Each hip of a walking robot has a roll drive lying fore and aft and, below it, a yaw drive in a round sleeve. This piece joins the two. A year's robots need 100.

Datum: roll axis along y, sleeve toward +z.
- Roll drive: 78 mm diameter, output face at y = −31. Its mounting face is at y = −23, with a 60 mm pilot and six M4 threads on 70 mm, one of them toward +z. Its metal housing ends at y = 17; the electronics behind that must stay free. So must the plug, whose 28 mm wide hood points away from the sleeve, 30° to one side or the other, and lies 42.5 mm from the axis between y = 7 and 29.
- A fork turns round the drive. Its cheeks are at y = ±31 and its foot passes 44 mm from the axis. At full roll the foot comes no further toward the sleeve than z = 27.
- Sleeve: 84 mm outside, 78.5 mm bore, ending at z = 50. The yaw drive in it begins at z = 61. Six countersunk M3 holes lie at z = 55, every 60° from x.
- Peak torques: 60 Nm about y and about z, 90 Nm about x. Landing load: 560 N along z.

Two round neighbours at right angles call for a barrel, a neck and a lid in one piece. A joint between them would need room that the fork doesn't leave. I mill it from a block of 7075-T6.

The barrel has a radius of 42 mm, 2 mm inside the fork's foot. It runs from y = −30 to 17, which leaves the electronics open. The plug's hood lies over its last 10 mm, 0.5 mm clear. Its 7 mm floor takes the drive's pilot, with the screw heads sunk 4 mm.

The neck is 44 mm wide and 47 long, far more than the load needs, so a 36 mm pocket hollows it from the lid's side. The neck that remains sees 90,000 / 12,700 = 7 MPa from the torque about x and 60,000 / 11,400 = 5 MPa from that about y, so 12 MPa at its corners. The 3 mm plate between it and the spigot works harder and is to be tested. The pocket stops 2.7 mm short of the drive's bore.

The lid has a 2 mm brim, flush with the sleeve, and a spigot that reaches 10 mm into it with 0.07 mm of play. The spigot's wall is 7 mm thick to give the radial M3 screws their thread.

The model, in CadQuery:

```python
"""Hip housing. A barrel round the roll drive, on a neck and on the lid of the yaw sleeve, which lies toward +z."""

import math
import cadquery as cq

CLEARANCE = {2: 2.2, 2.5: 2.9, 3: 3.4, 4: 4.5, 5: 5.5, 6: 6.6}
HEAD = {2: 3.8, 2.5: 4.5, 3: 5.5, 4: 7, 5: 8.5, 6: 10}
LEAD_IN = 0.4  # chamfer on bores, spigots and shaft ends
WIDE_SLIP = 0.07


class MEDIUM:
    """One size of joint drive. Depths count from the output face."""
    diameter = 78
    length = 61
    mount = 8  # depth of the mounting face
    pilot = 60  # diameter of the nose that centres the housing
    mount_circle = 70
    mount_screw = 4
    mount_count = 6
    span = (length + 1) / 2  # middle of a fork to each cheek


SLEEVE_WALL, SLEEVE_LAP = 3, 10  # tubes round the yaw drives, and how far their lids reach in
SLEEVE_SCREW = 3


def sleeve_bore(d):
    return d.diameter + 0.5


HIP_BARREL_END, HIP_NECK, HIP_LID = 17, 22, 50  # the barrel's rear end; the neck's half width; roll axis to the sleeve
HIP_POCKET_D, HIP_POCKET_Y = 36, 6.5  # the neck is hollow under the lid
HIP_SOCKET = 30  # degrees outward from straight up: its plug clears the fork at full roll
HIP_BRIM = 2

d, r = MEDIUM, MEDIUM.diameter / 2 + SLEEVE_WALL
lid, brim, hollow = sleeve_bore(d) - WIDE_SLIP, HIP_LID - HIP_BRIM, 6
front, mount_face = 1 - d.span, d.mount - d.span  # along y

# Barrel and neck: straight flanks, tangent to the barrel and to the hollows under the brim
x, z = HIP_NECK + hollow, brim - hollow
turn = math.atan2(z, x) + math.asin((r + hollow) / math.hypot(x, z))
c, s = math.cos(turn), math.sin(turn)
housing = (
    cq.Workplane("XZ", origin=(0, HIP_BARREL_END, 0))
    .moveTo(r * s, -r * c)
    .lineTo(x - hollow * s, z + hollow * c)
    .threePointArc((HIP_NECK, z), (x, brim))
    .lineTo(x + 2, brim)
    .lineTo(x + 2, brim + 1)
    .lineTo(-x - 2, brim + 1)
    .lineTo(-x - 2, brim)
    .lineTo(-x, brim)
    .threePointArc((-HIP_NECK, z), (-x + hollow * s, z + hollow * c))
    .lineTo(-r * s, -r * c)
    .threePointArc((0, -r), (r * s, -r * c))
    .close()
    .extrude(HIP_BARREL_END - front)
)

# Lid of the yaw sleeve
lid_top = HIP_LID + SLEEVE_LAP
housing = housing.union(
    cq.Workplane("XZ")
    .polyline([
        (0, brim), (r, brim), (r, HIP_LID), (lid / 2, HIP_LID),
        (lid / 2, lid_top - LEAD_IN), (lid / 2 - LEAD_IN, lid_top),
        (lid / 2 - 7, lid_top), (lid / 2 - 7, HIP_LID + 1), (0, HIP_LID + 1),
    ])
    .close()
    .revolve(360, (0, 0), (0, 1))
)

# Bore for the roll drive, and its pilot with a lead-in
drive_bore, pilot = (d.diameter + 0.6) / 2, d.pilot / 2
housing = housing.cut(
    cq.Workplane("XY")
    .polyline([
        (0, front), (pilot, front), (pilot, mount_face - LEAD_IN), (pilot + LEAD_IN, mount_face),
        (drive_bore, mount_face), (drive_bore, d.length - d.span), (0, d.length - d.span),
    ])
    .close()
    .revolve(360, (0, 0), (0, 1))
)

# Counterbored screws that carry the drive
housing = (
    housing.copyWorkplane(cq.Workplane("XZ", origin=(0, front, 0)))
    .polarArray(d.mount_circle / 2, 90 + HIP_SOCKET + 180 / d.mount_count, 360, d.mount_count)
    .cboreHole(CLEARANCE[d.mount_screw], HEAD[d.mount_screw] + 0.5, d.mount_screw, depth=d.mount - 0.5)
)

# Pocket in the neck
housing = housing.cut(
    cq.Workplane("XY", origin=(0, -HIP_POCKET_Y, r))
    .circle(HIP_POCKET_D / 2)
    .extrude(HIP_LID + 1 - r)
)

# Tapped holes for the sleeve's six screws, drilled in pairs across the lid
drill = (
    cq.Workplane("YZ", origin=(0, 0, HIP_LID + SLEEVE_LAP / 2))
    .circle(SLEEVE_SCREW / 2)
    .extrude(sleeve_bore(d) / 2, both=True)
)
for k in range(3):
    housing = housing.cut(drill.rotate((0, 0, 0), (0, 0, 1), 60 * k))

result = housing
```
